- This wall closes the front of a drone's electronics bay and carries a stereo camera that looks forward.
- Datum: the floor's upper face, on the centreline; x is measured forward from the aircraft's middle.
- Floor and roof plates are 62 mm apart. The floor's front edge is at x = 490, 128 mm wide, and widens rearward to 330 mm at x = 397.
- Fixing holes in the floor: 4.5 mm, at x = 477, 63 mm either side.
- Camera: body 108 x 24 x 18 mm, centred 46 mm up. Two 16 mm lens barrels, 84 mm apart, stand 4 mm proud; two M3 threads are 40 mm apart.
- Arm clamps bound the bay's sides. Their inner ends run from 95 mm off centre at x = 345 to 165 mm at x = 386.
- A 2.4 mm switch lead enters on each side at floor level, near x = 380.
- Sun, light rain, vibration. 100 a year.

A hundred pieces a year don't pay for a mould, so the wall is printed, in ASA for the sunlight. It stands upright on the printer as it does on the floor, so that only its openings may need support.

In plan it is a faceted U, 3 mm thick, that follows the floor's taper and stops at x = 374, 120 mm off centre, clear of the arm clamps. At 61.6 mm high it leaves 0.4 mm under the roof, so the roof is never propped open by it.

Two 13 mm bosses take tapping screws from under the floor. They are 20 mm high, which ends them 14 mm below the camera. The camera sits flat against the inside of the front face. Its barrels pass 17 mm holes and end 1 mm proud of the wall, so the wall can't cut into the view.

A notch 14 mm long and 12 mm high at each rear lower corner lets the switch leads in. It is open at the edge, so the wall goes on over leads already laid.

CAD program (CadQuery, mm):

```python
"""Nose wall."""

import cadquery as cq

SIDES = (1, -1)
CLEAR = {2: 2.4, 3: 3.4, 4: 4.5, 5: 5.5, 6: 6.6, 8: 9}
NODE_H = 62
WALL_T = 3
WALLS = {"front": [(374, 120), (420, 120), (486, 62)], "rear": [(374, 120), (396, 120), (412, 92)]}
STEREO_Z, STEREO_BASE, STEREO_SCREW_Y = 15, 84, 20


def both_sides(half):
    """An outline from its half at +y."""
    return [*half, *[(x, -y) for x, y in reversed(half)]]


def pad(points, height, r):
    """Extrudes an outline up from z = 0, its corners rounded except at the open end."""
    return (
        cq.Workplane("XY")
        .polyline(points)
        .close()
        .extrude(height)
        .edges("|Z")
        .edges("not <X")
        .fillet(r)
    )


def wall_screws(node):
    x, y = WALLS[node][-1]
    return [(x - 9, s * (y + 1)) for s in SIDES]


node = "front"

(x0, y0), (x1, y1), (x2, y2) = WALLS[node]
t = WALL_T

outer = pad(both_sides([(x2, y2), (x1, y1), (x0, y0)]), NODE_H - 0.4, 12)
inner = pad(both_sides([(x2 - t, y2 - t / 2.5), (x1 - t / 2.5, y1 - t), (x0, y0 - t)]), NODE_H, 9)

screws = cq.Workplane("XY").pushPoints(wall_screws(node))
bosses = screws.circle(13 / 2).extrude(20)
screw_holes = screws.circle(3.3 / 2).extrude(16)

stereo = cq.Workplane("YZ", origin=(x2, 0, NODE_H / 2 + STEREO_Z))
lenses = stereo.pushPoints([(s * STEREO_BASE / 2, 0) for s in SIDES]).circle(17 / 2).extrude(-t)
stereo_screws = (
    stereo.pushPoints([(s * STEREO_SCREW_Y, 0) for s in SIDES]).circle(CLEAR[3] / 2).extrude(-t)
)

# the lock switches' leads
leads = (
    cq.Workplane("XZ")
    .center(x0 + 2, 1)
    .rect(24, 22)
    .extrude(y0, both=True)
    .edges("|Y")
    .fillet(6)
)

wall = (
    outer.cut(inner)
    .union(bosses)
    .cut(screw_holes)
    .cut(lenses)
    .cut(stereo_screws)
    .cut(leads)
)

result = wall
```
